- Closes the gear room of a robot's right side brush, carries its motor on top and steadies the shafts.
- Datum: the brush shaft's axis, at the room's upper edge; x forward, y to the robot's left, z up.
- Room: the outline round circles of radius 13.2 at (0, 0), 10.2 at (8.6, 12.3), 8.7 at (2.6, 22.7) and 11.3 at (−7.9, 22.7); its wall is about 1.6 thick.
- Brush shaft: acetal, 7 mm, turns at 160 rpm and rises to z 2.
- Fixed gear pins: 2 mm, at the second and third centres, up to z 2. The gear on the third has its hub face at z −0.75 and must not float upward.
- Motor: 24.4 across, at the fourth centre, with a 6 mm boss 1.2 high and M2 threads 8.5 to either side along y.
- Pilots for 2.2 screws: (−18.8, 7), (13, −9), (14, 24.7).
- Peak brush torque: 0.07 N·m.
- 100,000 a year.

The cover is a bearing as well as a lid, and that settles the material. Glass-filled PA6 is stiff enough to hold the shaft centres at 2 mm of thickness, stands a warm motor, and lets the acetal shaft run in a plain 7.2 mm hole. At 0.07 N·m the gear force is 70 / 12 = 6 N, so no separate bush is needed.

The outline follows the room's wall, with three round ears for the screws. The motor's boss centres in a 6.1 mm hole between two screw holes.

Both gear pins enter holes of 2.08 mm. The one beside the brush shaft ends in a small capped boss, which stops it from climbing out; the motor covers the other. Round that second pin, a boss 4 mm across and 0.6 high holds its gear down with 0.15 mm of play, and keeps the rest of its hub off the cover. The piece is moulded in a plain two-part tool.

The model, in CadQuery:

```python
"""Right brush cover, drawn as the left one and mirrored.

x and y start from the robot's centre, not from the brush shaft, which stands at (70, -83) in the result; z = 0 is the room's upper edge.
"""

import math
import cadquery as cq

WALL = 2
DRAFT = 1
SMALL_CLEAR = 2.6
SMALL_BOSS = 5.2
MODULE = 0.5
PINION = 12
FIRST = 30
SECOND = 36
OUTPUT = 48
GEAR_PIN = 2
GEAR_STEP, THRUST_D = 0.6, 4  # thrust bosses hold the wheels so far off the walls, and the gates on their hubs run free
CASE_WALL = 1.7
MOTOR_BOSS = 6
MOTOR_SCREW_R = 8.5
BRUSH_AT = (70, 83)
BRUSH_SHAFT = 7
BRUSH_TRAIN = (-55, -120, 180)
BRUSH_SCREWS = [(51.2, 76), (83, 92), (84, 58.3)]


def tan(degrees):
    return math.tan(math.radians(degrees))


def polar(radius, angle, about=(0, 0)):
    return about[0] + radius * math.cos(math.radians(angle)), about[1] + radius * math.sin(math.radians(angle))


def gear_centres(start, directions, wheels):
    """From the output shaft back to the motor: each wheel meshes with the pinion on the next shaft."""
    centres = [start]
    for direction, teeth in zip(directions, wheels):
        centres.append(polar(MODULE * (teeth + PINION) / 2, direction, centres[-1]))
    return centres


BRUSH_GEARS = (OUTPUT, SECOND, FIRST)
BRUSH_SHAFTS = gear_centres(BRUSH_AT, BRUSH_TRAIN, BRUSH_GEARS)
BRUSH_MOTOR_SCREWS = [polar(MOTOR_SCREW_R, BRUSH_TRAIN[-1] + turn, BRUSH_SHAFTS[-1]) for turn in (90, -90)]


def belt(circles, grow=0):
    """The outline round circles (centre, radius), listed anticlockwise."""
    circles = [(centre, radius + grow) for centre, radius in circles]
    normals = [math.degrees(math.atan2(b[1] - a[1], b[0] - a[0]) - math.acos((ra - rb) / math.dist(a, b))) for (a, ra), (b, rb) in zip(circles, circles[1:] + circles[:1])]
    first, first_radius = circles[0]
    outline = cq.Workplane("XY").moveTo(*polar(first_radius, normals[-1], first))
    for k, (centre, radius) in enumerate(circles):
        after, after_radius = circles[(k + 1) % len(circles)]
        middle = normals[k - 1] + (normals[k] - normals[k - 1]) % 360 / 2
        outline = outline.threePointArc(polar(radius, middle, centre), polar(radius, normals[k], centre))
        outline = outline.lineTo(*polar(after_radius, normals[k], after))
    return outline.close()


def room_radius(teeth):
    return MODULE * (teeth + 2) / 2 + 0.6


def brush_case_outline(grow):
    radii = [*map(room_radius, BRUSH_GEARS), MOTOR_SCREW_R + 2.7]
    return belt(list(zip(BRUSH_SHAFTS, radii))[::-1], grow)


def boss(place, d, z0, z1):
    """A round boss from its root at z0 to z1, where it is d across."""
    length, radius = abs(z1 - z0), d / 2
    return cq.Solid.makeCone(
        radius + length * tan(DRAFT), radius, length,
        pnt=cq.Vector(*place, z0), dir=cq.Vector(0, 0, math.copysign(1, z1 - z0)),
    )


def holes(places, d, z0, z1):
    """Cores of holes from their mouth at z0 to z1."""
    return cq.Workplane("XY", origin=(0, 0, z0)).pushPoints(places).circle(d / 2).extrude(z1 - z0)


def make_left_brush_cover():
    """Carries the motor and the upper ends of the gear pins."""
    return (
        brush_case_outline(CASE_WALL)
        .extrude(WALL)
        .union(holes(BRUSH_SCREWS, SMALL_BOSS + 1.2, 0, WALL))
        .cut(holes(BRUSH_SCREWS, SMALL_CLEAR, 0, WALL))
        .cut(holes(BRUSH_SHAFTS[:1], BRUSH_SHAFT + 0.2, 0, WALL))
        .union(boss(BRUSH_SHAFTS[1], GEAR_PIN + 2.6, WALL, WALL + 1.4))  # it stops one pin, and the motor the other
        .union(boss(BRUSH_SHAFTS[2], THRUST_D, 0, -GEAR_STEP))
        .cut(holes(BRUSH_SHAFTS[1:-1], GEAR_PIN + 0.08, -GEAR_STEP, WALL + 0.3))
        .cut(holes(BRUSH_SHAFTS[-1:], MOTOR_BOSS + 0.1, 0, WALL))
        .cut(holes(BRUSH_MOTOR_SCREWS, 2.4, 0, WALL))
    )


result = make_left_brush_cover().mirror("XZ")
```
